Two plastic fingers nudge a wafer into place on a robot. Each hangs from a moving plate's leg, and the piece between leg and finger is yours. One design must serve left and right.

Datum: the leg's rear edge, 11 mm from the side that faces the other leg, at the finger's top face; y points to the wafer. One leg is 23 mm wide, the other 29.

The leg is 6 mm thick in y and ends at z 4, with M3 threads at (±4,3) and 2.5 mm dowel holes at (±8.5,3). The finger has M3 clearance holes at (0,10) and (0,23) and dowel holes at (±8,16.5). A threaded plate under it takes its screws. A rebate in its top face, 2 mm deep as far as y 6.5, leaves room for the button heads of the leg's screws.

The wafer, 150 mm radius, comes in at z 2 with its centre at y 145, and at x −101 or +101 depending on the side. Don't touch it.

The finger pushes with up to 3 N, 95 mm ahead. Its tip must be true within 1 mm. Clean room; 400 a year.

The forces are tiny; position is what counts. The holder is a 22 × 28 × 4 mm plate milled from 6061, with all four dowel holes reamed in one set-up so that leg and finger line up. The dowels are pressed in here and slip into the neighbours.

The 4 mm thickness fills the height between finger and leg exactly.

The wafer passes at the holder's own level. A square front corner would lie about 147.5 mm from the wafer's centre, inside its rim. Chamfers of 6 mm bring the nearest point to about 151.3 mm, just over 1 mm clear. Both front corners are cut, so the same piece fits left and right.

Along the rear edge, two screws and two dowels share 22 mm. That leaves walls of only 1.3 mm at the thinnest, which is acceptable for a 3 N push. Pressing in the dowels loads them more: about 0.02 mm on 2.5 mm stretches the hole's edge by about 1%. 6061-T6 yields at 0.4% but breaks only near 10%, so the wall beside a dowel bulges by some microns and does not split.

The model, in FreeCAD:

```python
"""Pusher holder."""

import FreeCAD as App
import Part
from FreeCAD import Vector


def grid(xs, ys):
    return [(x, y) for x in xs for y in ys]


def both(size, middle=0):
    return middle - size, middle + size


CLEARANCE = {2: 2.4, 3: 3.4, 4: 4.5, 5: 5.5, 6: 6.6}
DOWELS = {"Dowel": (4, 10), "Fork pin": (3, 10), "Pivot dowel": (3, 8), "Pusher dowel": (2.5, 8)}  # ISO 2338: diameter, length
PRESS = 0.02
SLIP = 0.01
PLATE_JOINT_SCREWS = both(4)
PLATE_JOINT_DOWELS = both(8.5)
PUSHER_PLATE_T = 6
HOLDER = (22, 28, 4)
PUSHER_SCREWS = grid((0,), (10, 23))
PUSHER_DOWELS = grid(both(8), (16.5,))
HOLDER_SCREWS, HOLDER_DOWELS = (grid(xs, (PUSHER_PLATE_T / 2,)) for xs in (PLATE_JOINT_SCREWS, PLATE_JOINT_DOWELS))


def drilled(shape, points, diameter, depth):
    return shape.cut([Part.makeCylinder(diameter / 2, depth, Vector(x, y, 0)) for x, y in points])


def reamer(pin, pressed=False):
    """The size of a dowel's hole."""
    return round(DOWELS[pin][0] + (-PRESS if pressed else SLIP), 2)


width, length, thick = HOLDER
holder = Part.makeBox(width, length, thick, Vector(-width / 2, 0, 0))
corners = [e for e in holder.Edges if abs(e.Length - thick) < 0.01 and e.CenterOfMass.y > length - 0.01]
holder = holder.makeChamfer(6, corners)  # clears the wafer
holder = drilled(holder, HOLDER_SCREWS + PUSHER_SCREWS, CLEARANCE[3], thick)
holder = drilled(holder, HOLDER_DOWELS + PUSHER_DOWELS, reamer("Pusher dowel", pressed=True), thick)

result = holder
Part.show(result)
```
